- Clamps a propeller on a motor shaft that turns clockwise, seen from above.
- Datum: the top face of the propeller's hub, z up, mm.
- Shaft: M5 × 0.8 left-hand thread, ending at z 5.7.
- Hub: glass-filled nylon, 11.4 across at the top, bore 5.03.
- Motor torque up to 0.076 N m, speed up to 37,000 rpm.
- The pilot changes propellers at the field with a simple tool; the nut can scrape the ground in a crash.
- 10,000 a year.

A clockwise rotor's blade drag turns the nut anticlockwise on its shaft, which tightens a left-hand thread.

The nut is 10 across, so its whole face bears on the hub. Turned from 6061 bar it weighs about 1.2 g; steel would be nearly three times that, spinning on top of the motor. The top is a 5 mm radius dome, with no corners to catch on the ground in a crash.

The thread is 6.3 deep and the drilled hole 7.6, so the shaft's end at 5.7 never bottoms before the hub is clamped. That leaves 1.4 of metal at the crown, provided that the hole is finished with a flat-bottomed drill, as drawn: the point of an ordinary 118° drill would reach 8.86 and leave only 0.14.

Instead of flats there is a 1.5 mm cross hole at z 6.8. A pin through it turns the nut, and its lower edge at 6.05 passes above the shaft. It also keeps the outside round, which helps balance. The nut is anodised black.

CAD program (FreeCAD, mm):

```python
"""Prop nut CW."""

import FreeCAD as App
import Part
from FreeCAD import Vector

NUT_D = 10
NUT_H = 9
NUT_THREAD = 6.3
NUT_DRILLED = 7.6
TOMMY_D = 1.5
TOMMY_Z = 6.8

r = NUT_D / 2
body = Part.makeCylinder(r, NUT_H - r)
dome = Part.makeSphere(r, Vector(0, 0, NUT_H - r), Vector(0, 0, 1), 0, 90, 360)
nut = body.fuse(dome).removeSplitter()

nut = nut.cut(Part.makeCylinder(5 / 2, NUT_THREAD))
nut = nut.cut(Part.makeCylinder(4.2 / 2, NUT_DRILLED))
nut = nut.cut(Part.makeCylinder(TOMMY_D / 2, 2 * r, Vector(-r, 0, TOMMY_Z), Vector(1, 0, 0)))

result = nut.removeSplitter()
Part.show(result)
```
